Two 6003 ball bearings (17 x 35 x 10 mm) sit one above the other in a plain 35 mm bore and carry a slowly turning upright spindle. Your part keeps their outer rings apart.

On the spindle, a sleeve 22 mm across and 18 mm long already separates the inner rings, and turns with them. Yours stands still. It must touch neither that sleeve nor the inner rings, and must slide in by hand after the lower bearing.

It carries the weight of the parts above, under 200 N, and some thrust when the turret is knocked. The space is closed and dry. One per robot, so 50 a year.

The length is settled by the sleeve inside: 18 mm, the same as between the inner rings, so that clamping the stack puts no thrust on the balls.

That leaves the wall. The outside is 34.8 mm, a 0.2 mm loose fit that slides into the 35 mm bore by hand. The inside is 30 mm, so the ring bears only on the outer rings and stays 4 mm clear of the turning sleeve all round.

Inside its chamfers the end face is then about 180 mm², and 200 N on it is about 1 MPa. Strength doesn't matter, so aluminium bar will do, and it needs no coating in a dry space. Two things have to be right: the ends must be parallel, and the length must match the sleeve's within 0.02 mm, since a longer ring would put thrust on the balls once the stack is clamped. Turning gives both, if the ring is faced to the measured length of its sleeve. Small chamfers of 0.3 mm keep burrs off the bearing faces.

CAD program (OpenSCAD, mm):

```openscad
// Pan spacer.

$fn = 96;

TURRET_BEARING = [17, 35, 10];
SPACER_L = 18;

bore = 30;
outside = TURRET_BEARING[1] - 0.2;
length = SPACER_L;
edge = 0.3;

// A rectangle with its four corners chamfered.
module chamfered_rectangle(size, chamfer) {
    hull() {
        translate([chamfer, 0])
            square([size[0] - 2 * chamfer, size[1]]);
        translate([0, chamfer])
            square([size[0], size[1] - 2 * chamfer]);
    }
}

rotate_extrude()
    translate([bore / 2, 0])
        chamfered_rectangle([(outside - bore) / 2, length], edge);
```
